The moving member of a stick-slip strut is gripped by two jaws and pushes a ball joint. Heights are at mid travel, from the underside of its stop face, positive toward the joint.

- Stroke: 3.1 mm each way
- Lower guide: Ø2.5 bore, from −8.8 to −6.8 mm; it must stay engaged. Below it the bore is Ø2.7
- Jaws: grip the same diameter at −4.5 mm with 33 N, sliding dry
- Upper guide: bronze, Ø6 bore, from 3.9 to 8.3 mm, in a Ø7.6 hole; its lower end is the upper stop
- Lower stop: rib with a Ø6.4 bore, top at −3.1 mm
- Play left cold: about 0.04 mm in each guide
- Ball stud: M2 thread 3.5 mm long, shoulder at 13.6 mm
- A Ø2 glass ball is bonded on the axis at the lower end, centre at −13.8 mm
- 4 K, vacuum, no grease, no trapped gas, non-magnetic
- 360 a year

Guides, stops, stud and optic all share one axis, so I make the rod in one piece: titanium grade 5, turned, then ground. A 2 µm chromium nitride coating keeps the titanium from galling in the jaws.

The thin runner is Ø2.45 and 13.2 mm long. At full extension its chamfered end is at −10.1 mm, still through the lower guide. A 1.6 mm centre cone in that end seats the glass ball.

The stop ring is 0.8 mm thick: the 3.9 mm to the upper stop less 3.1 mm of stroke. At Ø7.3 it overlaps the rib by 0.45 mm and enters the Ø7.6 hole.

The upper part is Ø5.93. Its 0.07 mm of play allows for coating, pressing and cold.

The M2 thread is 4.2 mm deep. Its blind end is vented by a Ø1 cross hole, which opens in a Ø4.7 groove. The hole's edge thus stays 0.6 mm clear of the bronze when the rod retracts.

The part in OpenSCAD (millimetres):

```openscad
// Output rod. Runner, stop ring and rod in one piece; z = 0 under the stop ring.

$fn = 96;

STRUT_L = 53.4;
STROKE = 3.1;  // each way
NECK_L = 4.6;
M2_CORE = 1.6;
M2_DEPTH = 4.2;
COLLAR_Z = 42.9;
ROD_D = 6;
EDGE = 0.2;
RUNNER_PLAY = 0.05;  // 0.04 of each play is left when coated, pressed in and cold
ROD_PLAY = 0.07;
BUSH_L = 4.4;
BUSH_TOP = 0.6;
RUNNER_D = 2.5;
TIP_Z = 22;
CENTRE_D = 1.6;
STOP_D = 7.3;
STOP_T = 0.8;
STOP_Z = COLLAR_Z + BUSH_TOP - BUSH_L - STROKE - STOP_T;
RUNNER_L = STOP_Z - TIP_Z;
ROD_L = STRUT_L - NECK_L - STOP_Z;
ROD_TIP_D = 4;
ROD_TAPER = 1.4;
ROD_HOLE = 5.6;
ROD_VENT_D = 1;
ROD_NECK_D = 4.7;
ROD_NECK_R = 1.5;
ROD_NECK_Z = ROD_L - 4.7;

// Half section of a round piece, from [diameter, z] points.
module section(points) {
    polygon([for (p = points) [p[0] / 2, p[1]]]);
}

RUNNER_OUTSIDE = [
    [RUNNER_D - RUNNER_PLAY - 2 * EDGE, -RUNNER_L],
    [RUNNER_D - RUNNER_PLAY, 3 * EDGE - RUNNER_L],
    [RUNNER_D - RUNNER_PLAY, 0]
];
ROD_OUTSIDE = [
    [STOP_D, 0],
    [STOP_D, STOP_T],
    [ROD_D - ROD_PLAY, STOP_T],
    [ROD_D - ROD_PLAY, ROD_L - ROD_TAPER],
    [ROD_TIP_D, ROD_L]
];

stud_hole = [
    [2, ROD_L],
    [2, ROD_L - M2_DEPTH],
    [M2_CORE, ROD_L - M2_DEPTH],
    [M2_CORE, ROD_L - ROD_HOLE],
    [0, ROD_L - ROD_HOLE]
];
centre = [[0, CENTRE_D / 2 - RUNNER_L], [CENTRE_D, -RUNNER_L]];  // seats the target on the axis

module rod() {
    difference() {
        rotate_extrude()
            difference() {
                section(concat(centre, RUNNER_OUTSIDE, ROD_OUTSIDE, stud_hole));
                translate([ROD_NECK_D / 2 + ROD_NECK_R, ROD_NECK_Z])
                    circle(r = ROD_NECK_R);
            }
        // vents the stud's hole; a flat on top keeps it just under the step in that hole
        translate([0, 0, ROD_NECK_Z])
            rotate([0, 90, 0])
                rotate([0, 0, 180 / $fn])
                    cylinder(d = ROD_VENT_D, h = ROD_NECK_D);
    }
}

rod();
```
